- The part is the fixed axle of a rope sheave in a patient lift. It must come out for service with simple tools.
- Two steel cheeks carry it. Each is 3 mm thick with a 12.2 mm hole; their outer faces are 22 mm apart.
- Between them sits a ball bearing of 12 mm bore and 10 mm width, centred, with a loose spacer on each side. In one of the five places a plain rope eye of 12.2 mm bore sits there instead.
- Worst load: twice the rope's pull, square to the axis. That is 1,320 N with a patient hanging and about 2,320 N in a drop. Nothing pushes along the axis but vibration.
- Ward air and disinfectant.
- Five per machine, 250 a year.

The bearing sets the diameter: 11.98 mm slides through its 12 mm bore by hand. Strength is ample. In a drop each cheek takes 1,160 N, and about 7 mm of effective lever to the bearing gives 8 Nm, or 48 MPa in a 12 mm round.

With no axial load, a head on one end and a clip on the other are enough. The head is 16 mm across and 2 mm thick, and overlaps the cheek's hole by 1.9 mm all round. The groove, 9 mm in diameter and 1.3 mm wide, takes a standard E-clip that pulls off with pliers. It starts 22.1 mm from the head, so the cheeks are held but not squeezed. A 1.9 mm land beyond it backs the clip.

I turn it from 303 bar, which cuts freely and needs no plating. The end is chamfered to find the holes.

The model, in OpenSCAD:

```openscad
// Sheave pin. The head bears on z = 0.

$fn = 96;

LEAD_IN = 0.4;
CHEEK_SHEET = 3;
CHEEK_GAP = 16;
CHEEK_FACE = CHEEK_GAP / 2 + CHEEK_SHEET;
PIN_D = 12;
PIN_HEAD = [16, 2];
PIN_GROOVE = [9, 1.3];
PIN_GRIP = 2 * CHEEK_FACE + 0.1;

r = PIN_D / 2 - 0.01;
root = PIN_GROOVE[0] / 2;
groove = -PIN_GRIP;
far = groove - PIN_GROOVE[1];
end = groove - 3.2;
head_r = PIN_HEAD[0] / 2;

rotate_extrude()
    polygon([
        [0, end],
        [r - LEAD_IN, end],
        [r, end + LEAD_IN],
        [r, far],
        [root, far],
        [root, groove],
        [r, groove],
        [r, 0],
        [head_r, 0],
        [head_r, PIN_HEAD[1] - LEAD_IN],
        [head_r - LEAD_IN, PIN_HEAD[1]],
        [0, PIN_HEAD[1]]
    ]);
```
